- Fills the inside of a screened 15-pin video plug: it insulates and fixes the soldered joints, and backs up the thin metal screen when the outer hood is moulded over it under pressure.
- Datum: front face of the connector's flange, y to the rear.
- Connector: metal body ends at y = 5, insulator block 13.6 x 6.4 to y = 7, solder cups to 9.5. The cores then gather into a braid of 5.5 diameter at y = 20.
- Screen: 18.6 x 10 inside, rear wall's inner face at y = 27.7. It is fitted afterwards, from above and below.
- Two posts of the outer hood, each 3 x 2.2, pass vertically at x = ±6.9, y = 24.15, and must stay clear.
- 10,000 a year.

The joints need a full block round them, but further back a solid filling would only add material and block the posts. I shoot LDPE round the wired connector. It insulates well and flows easily between the cores.

The body is 18.4 x 9.8 mm over the solder cups, at least 0.1 mm inside the screen all round. Behind them it narrows to 10 x 9 mm at y = 22. Four ribs bring it back to the full section at 4.5 mm pitch, each 2.2 mm thick at the parting plane and 2.0 mm at its crests, so the screen spans at most 2.5 mm between them while the hood is shot.

The last gap runs from y = 23.0 to 25.3, and the 2.2 mm posts pass through it, outside the 10 mm waist. The rearmost rib ends at 27.5, 0.2 mm short of the screen's rear wall. All sides lean away from a parting plane through the cable's axis.

The model, in FreeCAD:

```python
"""Inner mould."""

import math

import FreeCAD as App
import Part
from FreeCAD import Vector

DRAFT = 1.5
LEAN = math.tan(math.radians(DRAFT))
PLAY, GAP = 0.1, 0.2  # clearances of the mouldings: on each side of a seat, and at an end
BACK_SHELL, BACK_Y, CUP_BLOCK, BLOCK_Y, CUP_Y = (18.6, 10), 5, (13.6, 6.4), 7, 9.5
VGA_FAN, VGA_FAN_Y, INNER_END, INNER_Y = (12.4, 5.4), 20, (10, 9), 22
INNER_RIBS, INNER_RIB_T, INNER_RIB_PITCH = 4, 2.2, 4.5
CAP_T = 0.3
CAP_Y = 28
BRAID_D = 5.5
HOOD_L = 31


def across(section, y):
    """The section, drawn square to the leads, moved to y."""
    return section.translated(Vector(0, y, 0))


def prism(section, y0, y1):
    return Part.Face(across(section, y0)).extrude(Vector(0, y1 - y0, 0))


def blend(*stations):
    """A ruled body through stations of (section, y)."""
    return Part.makeLoft([across(section, y) for section, y in stations], True, True)


def rounded(corners):
    """A closed wire through corners of (x, z, radius); radius 0 leaves a corner sharp."""
    points = [Vector(x, 0, z) for x, z, r in corners]
    bends = []
    for i, (x, z, r) in enumerate(corners):
        p = points[i]
        if r == 0:
            bends.append((p, None, p))
            continue
        a = (points[i - 1] - p).normalize()
        b = (points[(i + 1) % len(points)] - p).normalize()
        half = a.getAngle(b) / 2
        run = r / math.tan(half)
        middle = p + (a + b).normalize() * (r / math.sin(half) - r)
        bends.append((p + a * run, middle, p + b * run))
    edges = []
    for i, (start, middle, end) in enumerate(bends):
        edges.append(Part.LineSegment(bends[i - 1][2], start).toShape())
        if middle is not None:
            edges.append(Part.Arc(start, middle, end).toShape())
    return Part.Wire(edges)


def oblong(size, r):
    x, z = size[0] / 2, size[1] / 2
    return rounded([(x, -z, r), (x, z, r), (-x, z, r), (-x, -z, r)])


def parted(size, r, lean=LEAN, inset=0):
    """A rounded section that is widest on the parting line."""
    x, z = size[0] / 2 - inset, size[1] / 2 - inset
    r = r - inset
    return rounded([
        (x, 0, 0), (x - lean * z, z, r), (lean * z - x, z, r),
        (-x, 0, 0), (lean * z - x, -z, r), (x - lean * z, -z, r),
    ])


def vga_joints():
    """The cup block, cores and folded-back braid that the inner mould is shot round."""
    fan = oblong(VGA_FAN, 1)
    braid = Part.makeCylinder(
        BRAID_D / 2, 2 * HOOD_L - VGA_FAN_Y, Vector(0, VGA_FAN_Y, 0), Vector(0, 1, 0)
    )
    return (  # the melt also fills in between the cores
        prism(oblong(CUP_BLOCK, 1), BACK_Y, BLOCK_Y)
        .fuse(prism(fan, BLOCK_Y, CUP_Y))
        .fuse(blend((fan, CUP_Y), (oblong((BRAID_D + 0.2, BRAID_D + 0.2), BRAID_D / 2), VGA_FAN_Y)))
        .fuse(braid)
    )


full, waist, back = parted(BACK_SHELL, 1, inset=PLAY), parted(INNER_END, 3), CAP_Y - CAP_T - GAP

# a rib's two end faces lean in from the parting plane
height = BACK_SHELL[1]
lean_in = height * math.tan(math.radians(1))
profile = [
    (0, 0), (-lean_in, height), (lean_in - INNER_RIB_T, height),
    (-INNER_RIB_T, 0), (lean_in - INNER_RIB_T, -height), (-lean_in, -height), (0, 0),
]
leaning = Part.Face(
    Part.makePolygon([Vector(-BACK_SHELL[0], y, z) for y, z in profile])
).extrude(Vector(2 * BACK_SHELL[0], 0, 0))
rib = prism(full, -INNER_RIB_T, 0).common(leaning)

inner = blend((full, BACK_Y), (full, CUP_Y), (waist, INNER_Y), (waist, back - 1))
for k in range(INNER_RIBS):  # ribs prop the shield while the hood is shot
    inner = inner.fuse(rib.translated(Vector(0, back - k * INNER_RIB_PITCH, 0)))

result = inner.cut(vga_joints()).removeSplitter()
Part.show(result)
```
